Two identical guide rings keep a light piston centred in a greased, hard-anodised aluminium bore of 16 mm. No metal of the piston may touch the bore.

Each ring lives in a groove 14.3 mm across at the bottom and 1.6 mm wide. The lands beside the grooves are 15.75 mm across on the front part of the piston and 15.6 mm on the rear part. The rings have to be fitted over these lands by hand, after the piston has been bonded together.

The piston weighs 13 g. Sideways magnetic pull comes on top and has not been measured. It moves 12 mm at about 200 mm/s, 40 strokes a minute over two shifts, on air without oil. The temperature is -10 to 60 °C. With two in each product we need 6,000 a year.

Long running on little grease suggests acetal: it slides well on hard anodising and can be turned accurately. The wall does the centring, so both diameters are cut in one chucking.

The ring is 14.3 mm inside and 15.9 mm outside. It has 0.1 mm of play in the bore and stands 0.075 mm proud of the larger land, so the plastic touches first. At 1.5 mm wide it is free in its groove. One outer edge is chamfered.

To get it over a 15.75 mm land it must open, so a blade splits it and leaves a 0.8 mm gap. Opening bends the 0.8 mm wall by 0.5 to 1% strain, which acetal takes without harm. The gap also leaves room to grow. From 20 to 60 °C the ring lengthens by about 47 x 40 x 0.00011 = 0.2 mm, and a closed ring would spend that on its play.

The part in OpenSCAD (millimetres):

```openscad
// Wear ring.

$fn = 96;

BORE = 16;
THIN_EDGE = 0.15;  // chamfer on one outer edge
NOSE_D = 14.3;
WEAR_W = 1.5;
WEAR_PLAY = 0.1;
WEAR_GAP = 0.8;

eps = 0.01;

module ring() {
    r_out = (BORE - WEAR_PLAY) / 2;
    r_in = NOSE_D / 2;

    difference() {
        rotate_extrude()
            polygon([
                [r_in, 0],
                [r_out - THIN_EDGE, 0],
                [r_out, THIN_EDGE],
                [r_out, WEAR_W],
                [r_in, WEAR_W]
            ]);
        translate([0, -WEAR_GAP / 2, -eps])
            cube([BORE, WEAR_GAP, WEAR_W + 2 * eps]);
    }
}

ring();
```
